On the fork frame of our pallet truck, a ram pushes up on two ribs near the middle of the backrest. The push acts 65 mm ahead of the plate, so it also presses the ribs' tops into the backrest, with about 6.4 kN. I need a part that carries this sideways push out to the stiffer ribs near the forks.

Datum: the backrest's front face, the centreline and the level of the ribs' tops. The middle ribs stand at x = ±20 and reach 90 mm forward. The outer ribs stand at x = ±217 and reach 30 mm forward at their tops. All are 15 mm thick and end at the same level.

The bulkhead is 125 mm forward. Fixed stiffeners at x = ±121 hang 23 mm above the ribs' tops at 105 mm forward, rising to 93 at 35. The frame can still rise 5 mm. Indoors, 300 a year.

The push is horizontal, so the part works best as a flat beam lying on the ribs, with its depth pointing forward. A plate does this in little height: 15 mm thick, it stays over 20 mm clear of the fixed stiffeners when the frame rises its last 5 mm.

It is laser cut from S355 and welded to the ribs and along the backrest. The plate is 470 mm long, so it covers both outer ribs.

Bending is greatest in the middle: 6.4 kN × 434 / 4 = 0.69 kN m. There the plate is 90 mm deep, as far as the middle ribs reach, and the stress is 34 MPa even if the backrest gives no help. Toward the ends the bending fades, so the front edge tapers to a depth of 40 mm. With the forks raised, the bulkhead is 35 mm away.

The model, in build123d:

```python
"""Crossbar. Forward is -y; the origin is on the backrest's rear face, 20 mm behind the brief's datum."""

from build123d import *

SLAB = 20
PLATE = 15
FORK_X = 185
LEVER_PIVOT = Vector(-240, 165)
LEVER_ARM = Vector(180, 60)
HEEL_PIN = LEVER_PIVOT + LEVER_ARM
CYLINDER_HEAD = Vector(-85, 660)
EYE_R = 25


def both_halves(half):
    """A symmetric outline from its right half."""
    return [*half, *((-x, y) for x, y in reversed(half))]


def outline(points, radius=0, mode=Mode.ADD):
    """A polygon in the open sketch, its corners rounded."""
    points = [tuple(p)[:2] for p in points]
    if sum(a[0] * b[1] - b[0] * a[1] for a, b in zip(points, points[1:] + points[:1])) < 0:
        points.reverse()
    face = Face(Wire.make_polygon(points))
    add(face.fillet_2d(radius, face.vertices()) if radius else face, mode=mode)


with BuildPart() as part:
    with BuildSketch():
        outline(both_halves([(FORK_X + 50, -SLAB), (FORK_X + 50, HEEL_PIN.X), (60, CYLINDER_HEAD.X - EYE_R)]))
    extrude(amount=PLATE)

result = part.part
```
